Where two roof sheets meet halfway along the house there is a gap of 0.5 mm, running from eave to ridge on a 25° slope. We need a cover that keeps rain and melting snow out of it, on both slopes, for 60 houses a year: 120 pieces.

Measure up the slope from the outer corner of the eave, and sideways from the joint. The lip of the ridge cover begins at 756.1 mm; your part should meet it, not go under it. Frames below take 5.5 mm screws 18 mm to each side of the joint, at 23.5 and 685.5 mm. The roof sheets are 1.27 mm aluminium. Expect -34 to 45 °C. It will be bedded in sealant. Below the eave the gap goes on for 194 mm down the fascia, where sealant alone fills it.

Water runs down the slope along this joint, so a flat strip in sealant is enough, and a raised one would hold snow. I cut it from the same kind of sheet as the roof, 1.27 mm 5052 aluminium, so the two expand together and don't corrode each other.

The strip is 80 mm wide. That gives 40 mm of sealant on each side of the gap and leaves 22 mm outside the screws' centres, so water creeping in from the side has to pass a wide bed before it reaches a hole. From above only the screws' heads cover the holes, so each screw is set in sealant too.

It runs from 3 mm beyond the eave's corner to 756 mm up the slope. That puts its edge only 2.7 mm out from the fascia: drops fall clear in still air, but wind blows them back, so the fascia's joint needs its sealant. The upper end stops 0.1 mm short of the ridge cover's lip. This slit crosses the gap, so a bead of sealant closes it.

Four 6 mm holes match the frames' screws with a little play. The corners are rounded by 1 mm.

The model, in FreeCAD:

```python
"""Joint cover. Bedded in sealant over the joint of two roof sheets, from the ridge cap's lip to past the eave"""

import FreeCAD as App
import Part
from FreeCAD import Vector
from math import cos, radians

WIDTH = 1480
SKIN = 1.27
SCREW_HOLE = 6
PITCH = 25
CAP_HALF = 42
CAP_LIP = 14
TRUSS_FLANGE = 36
SLOPE_SCREW = 20
JOINT_W, JOINT_DRIP, JOINT_ROWS = 80, 3, (SLOPE_SCREW, 620)


def up_slope(y):
    return (y + SKIN) / cos(radians(PITCH))


top = up_slope(WIDTH / 2 - CAP_HALF - CAP_LIP) - 0.1
cover = Part.makeBox(JOINT_W, top + JOINT_DRIP, SKIN, Vector(-JOINT_W / 2, -JOINT_DRIP, 0))
corners = [e for e in cover.Edges if abs(e.Length - SKIN) < 1e-6]
cover = cover.makeFillet(1, corners)

holes = [
    Part.makeCylinder(SCREW_HOLE / 2, SKIN + 2, Vector(side * TRUSS_FLANGE / 2, up_slope(y), -1))
    for side in (-1, 1)
    for y in JOINT_ROWS
]

result = cover.cut(holes)
Part.show(result)
```
